The tail of a 600 g model aircraft needs something to stand and slide on, on a graded earth track.

It fits into a plate under the tail that has a slot 1.8 mm wide on the centreline. Datum: the slot's corner. From there one branch rises 6.8 mm. The other runs 17 mm aft, parallel to the boom, and is open below and behind.

Parked, the boom points 10 degrees nose up. The ground then passes just under a point 46 mm aft and 42 mm below the datum, and comes nearer the boom by 10 degrees toward the tail. A hard landing puts 4 N on the tail. The part must give and spring back, must not dig in, and must not pull out of the slot when dragged. Fifty a year.

It has to flex and recover, and the slot is made for something thin, so I bend it from 1.5 mm stainless spring wire. That leaves 0.3 mm in the slot for glue.

All three bends lie in one plane with the same 3 mm radius, so one bending pin makes them. The angles are 90, 56 and 66 degrees, the middle one turned the other way. The front end turns up 6.5 mm into the upright branch. This hook takes the drag, so the glue does not carry it alone. The wire then runs 18 mm aft in the slot and slants down to the ground point.

There it turns into a 12 mm foot, set 10 degrees to the boom and so flat on the ground. A plain end would plough into the earth.

If the 4 N act at the foot's tip, the lever to the upper bend is about 32 mm. That is 128 N·mm over 0.33 mm³, or 390 MPa. Drag of 2 N on a 46 mm lever raises that to 670 MPa; 1 mm wire would yield.

The part in FreeCAD (millimetres):

```python
"""Tail skid. y points forward and z up; the origin is on the boom's axis, 16 mm above the slot's corner."""

import math
import FreeCAD as App
import Part
from FreeCAD import Vector

GROUND_ANGLE = 10  # nose up, on wheels and skid
SKID_D, SKID_R, SKID_FOOT = 1.5, 3, 12
SKID_PATH = ((812, -9.5), (812, -16), (830, -16), (858, -58))  # distance aft of the aircraft's nose, height from the boom's axis


def sin(degrees):
    return math.sin(math.radians(degrees))


def cos(degrees):
    return math.cos(math.radians(degrees))


def tan(degrees):
    return math.tan(math.radians(degrees))


SKID_WIRE = [(0, SKID_PATH[0][0] - s, z) for s, z in (*SKID_PATH, (SKID_PATH[-1][0] + SKID_FOOT * cos(GROUND_ANGLE), SKID_PATH[-1][1] + SKID_FOOT * sin(GROUND_ANGLE)))]
radius = SKID_R
d = SKID_D

corners = [Vector(*c) for c in SKID_WIRE]
path = []
start = corners[0]
for a, b, c in zip(corners, corners[1:], corners[2:]):
    into, out = (b - a).normalize(), (c - b).normalize()
    half = math.degrees(into.getAngle(out)) / 2
    setback = radius * tan(half)
    bend_start, bend_end = b - into * setback, b + out * setback
    bend_middle = b + (out - into).normalize() * (radius / cos(half) - radius)
    path.append(Part.LineSegment(start, bend_start).toShape())
    path.append(Part.Arc(bend_start, bend_middle, bend_end).toShape())
    start = bend_end
path.append(Part.LineSegment(start, corners[-1]).toShape())

profile = Part.Wire([Part.makeCircle(d / 2, corners[0], corners[1] - corners[0])])
result = Part.Wire(path).makePipeShell([profile], True, False)
Part.show(result)
```
